Under a delta robot's moving platform hangs a small spindle that turns the tool. Design what holds its bearings. Depths are measured down from the platform's underside.
- Platform: 26 mm bore on the spindle's axis; four M3 screws come down through it on a 25 mm square and reach 5.2 mm deep.
- Bearings: two sealed 8 x 22 x 7, side by side, from 3.5 to 17.5 deep, put in from above, with a 0.5 mm shim and a 22 x 1 bore circlip over them.
- Spindle: an 18 mm step starts 18.2 deep, and its 20 mm tool flange runs from 19.5 to 25.5 deep. Neither may rub, and crumbs should not get straight at the bearing.
- Load at the tool: 15 N along the axis, 10 N sideways.
- Every gram moves at 20 m/s2.
- One per robot, 100 a year.

What matters is that the bearings run true to the platform's bore. I mill the housing from square 6061-T6 bar and cut spigot and bearing seat in one set-up. The spigot is 25.94 mm across and 2 mm high.

The top is a 34 mm square, 10 mm thick, with its corners cut off, just enough to hold four M3 threads 6.5 mm deep. Below it only a round boss goes on, 31 mm across, with 4.5 mm of wall round the bearings. Keeping the square short saves weight where the screws don't reach.

The bearings drop in from above onto a 1.5 mm lip with a 19 mm opening, which clears the spindle's 18 mm step. The circlip's groove lies near the top. Under the lip a 21 mm recess reaches down over the first 3 mm of the tool flange with 0.5 mm all round, so dirt has to turn a corner before it reaches the lower seal.

The model, in CadQuery:

```python
"""Spindle housing. z points up from the platform's middle plane; the platform's underside, from which depths are measured, lies at z = -4."""

import cadquery as cq

PITCH = {2: 0.4, 3: 0.5, 4: 0.7, 5: 0.8, 6: 1.0}
LEAD_IN = 0.4
SLIP = 0.03  # off the spigot's radius, so that it is pushed in by hand
SHIM_T = 0.5
PLATFORM_T = 8
PLATFORM_BORE = 26
HOUSING_THREAD = 6.5
HOUSING_S = 34
HOUSING_T = 10
HOUSING_CORNER = 3
HOUSING_SCREWS = 25
BOSS_D, BOSS_H, SPIGOT_H = 31, 12.5, 2
SPINDLE_BEARING_OD = 22
SPINDLE_BEARING_W = 7
SPINDLE_SEAT_Z, SPINDLE_LIP, SPINDLE_LIP_D, TOOL_RECESS_D = -21.5, 1.5, 19, 21
SPINDLE_GROOVE = 23
SPINDLE_SLOT = 1.1
SPINDLE_CLIP_T = 1
SPACER_Z = SPINDLE_SEAT_Z + 2 * SPINDLE_BEARING_W
SPINDLE_GROOVE_Z = SPACER_Z + SHIM_T + SPINDLE_CLIP_T - SPINDLE_SLOT


def core(d):
    """The tap drill of a metric coarse thread."""
    return round(d - PITCH[d], 2)


def drilled_depth(d, thread):
    return thread + 3 * PITCH[d]


def level(z):
    """A face that looks up, at that height."""
    return cq.Workplane("XY", origin=(0, 0, z))


HOUSING_TOP = -PLATFORM_T / 2

housing = (
    level(HOUSING_TOP)
    .rect(HOUSING_S, HOUSING_S)
    .extrude(-HOUSING_T)
    .edges("|Z")
    .chamfer(HOUSING_CORNER)
    .union(level(HOUSING_TOP).circle(PLATFORM_BORE / 2 - SLIP).extrude(SPIGOT_H))
    .union(level(HOUSING_TOP).circle(BOSS_D / 2).extrude(-(HOUSING_T + BOSS_H)))
)
housing = (
    housing.copyWorkplane(level(HOUSING_TOP + SPIGOT_H))
    .cboreHole(SPINDLE_LIP_D, SPINDLE_BEARING_OD, HOUSING_TOP + SPIGOT_H - SPINDLE_SEAT_Z)
    .faces(">Z")
    .edges(cq.selectors.RadiusNthSelector(0))
    .chamfer(LEAD_IN)
)
housing = housing.cut(level(SPINDLE_GROOVE_Z).circle(SPINDLE_GROOVE / 2).extrude(SPINDLE_SLOT))
housing = housing.cut(level(SPINDLE_SEAT_Z - SPINDLE_LIP).circle(TOOL_RECESS_D / 2).extrude(-BOSS_H))
housing = (
    housing.copyWorkplane(level(HOUSING_TOP))
    .rarray(HOUSING_SCREWS, HOUSING_SCREWS, 2, 2)
    .cboreHole(core(3), 3, HOUSING_THREAD, drilled_depth(3, HOUSING_THREAD))
)

result = housing
```
